This side plate carries the right-hand running gear of a tracked pool cleaner under chlorinated water; we need 30,000 a year. With x forward from midway between the wheels, y up from the floor and z out from the robot's middle, it screws to tub bosses at (-146, 74), (-98, 32), (-50, 74) and (58, 50), z 133.8, and lines up with a 28.4 mm bearing boss ending at (49.1, 107.8), z 126.5. It holds 10.04 mm wheel axles with 14 mm hexagon heads at (±98, 85), each pulled by up to 120 N at z 152.6, 14 mm bushes on the bearing's line and at (134.1, 44.9), and the lid's 4 mm pin at (-165.5, 104), and it stops the lid's arm, z 116 to 119.2, with its tip at (-133.3, 126.4) when the lid stands 95° open; shell screws enter at x ±72.6 and ±123.4, y 137.1, through a wall whose inner face is at z 137, panel screws at (0, 51) and (0, 119), into bosses that end at z 165, and the gap to the tub's flank, z 127, must be shut.

Alignment and bending of the axles decide this plate. It is moulded in ABS, 3 mm thick, with a rim turned inward and ribs on the inner face for stiffness.

A ring on the inside slips over the bearing boss with about 0.2 mm of play and centres the plate, so that bush and bearing stand in line. The four tub holes are therefore wide, 4.6 mm, and only clamp.

Each wheel axle sits in a boss 17 mm across at its root, with a seat 16.5 mm long and six ribs round it. The 120 N act 15.8 mm out from the plate's face. That is 1.9 N m, or 4.5 MPa in the boss alone. A hexagon wall behind the plate keeps each axle's head from turning.

The seats that grip axles and lid pin are reamed after moulding, because draft would spoil the grip. A long rib follows the tub's flank and shuts the gap.

CAD program (build123d, mm):

```python
"""Right side plate."""

import functools
import math
from build123d import *

DRAFT = 0.7
SLOPE = math.tan(math.radians(DRAFT))
SIDES = (1, -1)
CLEAR, PILOT, BOSS_D = 3.9, 2.8, 7.2
AXLE_Y, AXLE_Z = 98, 85
WHEEL_X = 142.5
WEB_HOLES_R = 58
HUB_Z = (9.5, 26.5)
PANEL_POSTS, PANEL_POST_X = [(0, AXLE_Z + way * 34) for way in SIDES], 165
AXLE_D = 10
AXLE_HEAD = (14, 3)
BUSH_D = 14
BUSH_L = 7
BUSH_FLANGE = (18, 1.5)
BUSH_KEY = 2.4
MODULE = 1.5
RING_TEETH = 92
GEAR_TEETH = 20
GEAR_X = 143.5
GEAR_CENTRES = MODULE * (RING_TEETH - GEAR_TEETH) / 2
PINION_ANGLE, BRUSH_ANGLE = 155, -48
PINION_Y, PINION_Z = AXLE_Y + GEAR_CENTRES * math.cos(math.radians(PINION_ANGLE)), AXLE_Z + GEAR_CENTRES * math.sin(math.radians(PINION_ANGLE))
BRUSH_Y, BRUSH_Z = AXLE_Y + GEAR_CENTRES * math.cos(math.radians(BRUSH_ANGLE)), AXLE_Z + GEAR_CENTRES * math.sin(math.radians(BRUSH_ANGLE))
SHAFT_X = (99.7, 106.5, 156.5)
TUB_X = 127
SEAM_Z = 90
TUB_FRONT_Z = 120
PLATE_X, PLATE_T, PLATE_R, PLATE_TOP = 136.8, 3, 77, 146
PLATE_SCREWS, PLATE_CLEAR = [(-146, 74), (-98, 32), (-50, 74), (58, 50)], 4.6  # the holes are wide, since the plate centres on the bearing boss
SHELL_SCREWS = [(end * AXLE_Y + WEB_HOLES_R * math.sin(math.radians(a)), AXLE_Z + WEB_HOLES_R * math.cos(math.radians(a))) for end in SIDES for a in (-26, 26)]
BAFFLE = [(-171, 66), (66, 66), (108, 114.5), (167.5, 114.5)]  # the rib that shuts the gap beside the tub, so that the pump draws through the mouth
SHELL_X = 140.35
SHELL_WALL = 2.8
SHELL_SCREW_X = SHELL_X - (SHELL_SCREWS[0][1] - SEAM_Z) * SLOPE
HINGE_Y, HINGE_Z, HINGE_X, LID_OPEN = -165.5, 104, (116, 119.2), 95
LID_PIN = (4, 20)
ARM_TIP = (-146, 70)
SEAT_BOSS_D = 29
SEAL_W = 6
BEARING_W = 7


def face(points, plane=Plane.XY):
    return plane * Face(Wire.make_polygon([(u, v, 0) for u, v in points]))


def ruled(*faces):
    return Solid.make_loft([f.outer_wire() for f in faces], True)


def spun(points):
    """A ring or a body turned about z from its half section (r, z)."""
    return Solid.revolve(face(points, Plane.XZ), 360, Axis.Z)


def post(d, z0, z1, draft=DRAFT):
    """A boss or a core pin: d across at z0, narrower toward z1."""
    return spun([(0, z0), (d / 2, z0), (d / 2 - abs(z1 - z0) * math.tan(math.radians(draft)), z1), (0, z1)])


def rod(d, z0, z1):
    return post(d, z0, z1, 0)


def pilot(d, z0, z1, draft=0.6):
    """A hole from its mouth at z0, with a lead-in; d across at half its depth."""
    way, lean = math.copysign(1, z1 - z0), abs(z1 - z0) / 2 * math.tan(math.radians(draft))
    return spun([(0, z0 - way), (d / 2 + 0.5, z0 - way), (d / 2 + 0.5, z0), (d / 2 + lean, z0 + 0.5 * way), (d / 2 - lean, z1), (0, z1)])


def oblong(w, l, r, z=0):
    corners = Wire.make_polygon([(-w / 2, -l / 2, z), (w / 2, -l / 2, z), (w / 2, l / 2, z), (-w / 2, l / 2, z)])
    return Face(corners).fillet_2d(r, corners.vertices()) if r > 0 else Face(corners)


def slab(w, l, r, z0, z1, draft=DRAFT):
    """A block with round corners: w by l at z0, narrower toward z1."""
    lean = abs(z1 - z0) * math.tan(math.radians(draft))
    return ruled(oblong(w, l, r, z0), oblong(w - 2 * lean, l - 2 * lean, max(r - lean, 0.3) if r else 0, z1))


def block(x0, x1, y0, y1, z0, z1):
    return Solid.make_box(abs(x1 - x0), abs(y1 - y0), abs(z1 - z0), Plane((min(x0, x1), min(y0, y1), min(z0, z1))))


def shifted(points, by, closed=True):
    """An anticlockwise polygon, with each side moved inward."""
    out = []
    for k, p in enumerate(points):
        sides = [(points[k - 1], p)] * (closed or k > 0) + [(p, points[(k + 1) % len(points)])] * (closed or k < len(points) - 1)
        normals = [Vector(a[1] - b[1], b[0] - a[0]).normalized() for a, b in sides]
        move = (normals[0] + normals[-1]) * (by / (1 + normals[0].dot(normals[-1])))
        out.append((p[0] + move.X, p[1] + move.Y))
    return out


def wedge(points, z0, z1, plane=Plane.XY, draft=DRAFT):
    """An anticlockwise polygon at z0, drawn with draft to z1."""
    return ruled(face(points, plane.offset(z0)), face(shifted(points, abs(z1 - z0) * math.tan(math.radians(draft))), plane.offset(z1)))


def mirrored(points):
    """A polygon from its right half, listed from the rear to the front."""
    return [*points, *((-x, y) for x, y in reversed(points))]


def polar(r, degrees):
    return r * math.cos(math.radians(degrees)), r * math.sin(math.radians(degrees))


def across(side, x, y, z, turn=0):
    """The place of a piece whose own z points out of the robot's side."""
    return Location(Plane((side * x, y, z), (0, 1, 0), (side, 0, 0))) * Rot(0, 0, side * turn)


def bush_seat(mouth_z, way):
    """A seat with the keyway that keeps its bush from turning."""
    end = mouth_z + way * (BUSH_L + 0.8)
    return [pilot(BUSH_D, mouth_z, end), Pos(BUSH_D / 2, 0) * slab(2.4, BUSH_KEY + 0.4, 0, mouth_z - way / 10, end)]


def hexagon(flats, z0, z1, draft=0):
    return wedge([polar(flats / math.sqrt(3), 60 * k) for k in range(6)], z0, z1, draft=draft)


def head_socket(z):
    """The wall round an axle's head, which keeps it from turning."""
    flats, high = AXLE_HEAD
    return hexagon(flats + 4.6, z + 0.1, z - high, DRAFT).cut(hexagon(flats + 0.15, z + 0.1, z - high, -DRAFT))


def tub_flanks(inset):
    return wedge(mirrored([(TUB_X - inset - (SEAM_Z - z) * SLOPE, z) for z in (-30, 160)]), -230, 230, Plane.XZ, 0)


def plate_outline(inset):
    with BuildSketch() as outline:
        with Locations((0, AXLE_Z)):
            SlotCenterToCenter(2 * AXLE_Y, 2 * (PLATE_R - inset))
        Polygon(*shifted([(-190, -10), (190, -10), (190, TUB_FRONT_Z + 3.5), (144, TUB_FRONT_Z + 3.5), (141, 132), (126, PLATE_TOP), (-145, PLATE_TOP), (-157, 131), (-167.5, 112), (-171, 103), (-171.8, SEAM_Z - 0.3), (-190, SEAM_Z - 0.3)], inset),
                align=None, mode=Mode.INTERSECT)
    return outline.sketch.face()


PLATE_INNER, AXLE_BOSS_X, GEAR_BOSS_X = PLATE_X - PLATE_T, WHEEL_X + HUB_Z[0] - BUSH_FLANGE[1] - 0.2, GEAR_X - 0.4 - BUSH_FLANGE[1]
PLATE_SEATS = [*(((way * AXLE_Y, AXLE_Z), AXLE_D, PLATE_INNER, AXLE_BOSS_X) for way in SIDES), ((HINGE_Y, HINGE_Z), LID_PIN[0] - 0.05, PLATE_X, HINGE_X[1] + 0.5)]


def plate_rib(line, end=TUB_X + 1):
    """A rib on a side plate's inner face."""
    return wedge([*shifted(line, -1.1, False), *shifted(line, 1.1, False)[::-1]], PLATE_INNER + 0.1, end)


def lid_stop():
    """The post that the open lid's arm bears on, and the rib under it."""
    u, v = ARM_TIP[0] - HINGE_Y + 0.1, ARM_TIP[1] - HINGE_Z + 0.4
    stop = wedge([(u, v), (u + 12, v), (u + 12, v + 3.4), (u, v + 3.4)], HINGE_X[0], PLATE_INNER + 0.1, draft=-0.6)
    return [Pos(HINGE_Y, HINGE_Z) * Rot(0, 0, LID_OPEN) * piece for piece in (stop, plate_rib([(-41, v + 1.7), (u + 17, v + 1.7)]))]


@functools.cache
def make_side_plate():
    """The right side plate, in the plane of the robot's side: x forward, y up, z outward."""
    inner, boss_end = PLATE_INNER, AXLE_BOSS_X
    with BuildPart() as plate:
        extrude(Pos(0, 0, inner) * plate_outline(0), amount=PLATE_T, dir=(0, 0, 1))
        with BuildPart():
            with Locations((0, AXLE_Z)):
                add(slab(2 * (AXLE_Y + PLATE_R - 0.05), 2 * PLATE_R - 0.1, PLATE_R - 0.1, inner, TUB_X + 0.8))
                add(slab(2 * (AXLE_Y + PLATE_R - 2.6), 2 * (PLATE_R - 2.6), PLATE_R - 2.7, inner, TUB_X, -DRAFT), mode=Mode.SUBTRACT)
            add([block(-200, 100, SEAM_Z - 0.3, 200, 100, 150), block(100, 200, TUB_FRONT_Z - 1, 200, 100, 150), block(0, 150, 100, 200, 100, 150)], mode=Mode.SUBTRACT)
        # Bosses, ribs and holes
        add([plate_rib([(y, 14), (y, 118)]) for y in (-114, -74, -20, 20)])
        add(plate_rib([(-165, 66), (-168.6, HINGE_Z), (-155.5, 129)]))
        add(plate_rib(BAFFLE, TUB_X - 1).cut(across(1, 0, 0, 0).inverse() * tub_flanks(-0.1)))
        for at in ((way * AXLE_Y, AXLE_Z) for way in SIDES):
            add([Pos(*at) * post(17, PLATE_X - 0.1, boss_end), Pos(*at) * head_socket(inner)])
            with Locations(at), PolarLocations(0, 6):
                add(ruled(face([(7, -1.1), (32, -1.1), (32, 1.1), (7, 1.1)], Plane.XY.offset(PLATE_X - 0.1)), face([(7, -0.9), (8.8, -0.9), (8.8, 0.9), (7, 0.9)], Plane.XY.offset(boss_end - 1.5))))
        with Locations((BRUSH_Y, BRUSH_Z)):
            add(post(22, inner + 0.1, TUB_X + 1.4))
            add(post(17.4, inner, TUB_X, -DRAFT), mode=Mode.SUBTRACT)
        with Locations((PINION_Y, PINION_Z)):  # this ring centres the plate on the bearing boss, so that bush and bearing stand in line
            add(post(SEAT_BOSS_D + 4.4, inner + 0.1, SEAT_END - 4))
            add(pilot(SEAT_BOSS_D - 0.4, SEAT_END - 4, inner), mode=Mode.SUBTRACT)
        with Locations((BRUSH_Y, BRUSH_Z), (PINION_Y, PINION_Z)):
            add(post(19.5, PLATE_X - 0.1, GEAR_BOSS_X))
            add(bush_seat(GEAR_BOSS_X, -1), mode=Mode.SUBTRACT)
        with Locations(*SHELL_SCREWS):
            add([post(BOSS_D + 0.4, inner + 0.1, TUB_X - 1), rod(BOSS_D + 0.4, PLATE_X - 0.1, SHELL_SCREW_X - SHELL_WALL - 0.03)])
            add(pilot(PILOT, SHELL_SCREW_X - SHELL_WALL, TUB_X - 2), mode=Mode.SUBTRACT)
        with Locations((HINGE_Y, HINGE_Z)):
            add(post(9.4, inner + 0.1, HINGE_X[1] + 0.5))
        with Locations(*PANEL_POSTS):
            add(post(13.4, PLATE_X - 0.1, PANEL_POST_X))
            add([post(8.8, inner - 0.1, PANEL_POST_X - 2.5), rod(CLEAR, inner, PANEL_POST_X)], mode=Mode.SUBTRACT)
        add(lid_stop())
        add([Pos(*at) * pilot(d, mouth_x, end_x, 0) for at, d, mouth_x, end_x in PLATE_SEATS], mode=Mode.SUBTRACT)
        add([Pos(*at) * rod(PLATE_CLEAR, inner - 0.1, PLATE_X + 1) for at in PLATE_SCREWS], mode=Mode.SUBTRACT)
    return plate.part


SEAT_END = SHAFT_X[1] + BEARING_W + 2 * SEAL_W + 1

result = make_side_plate()
```
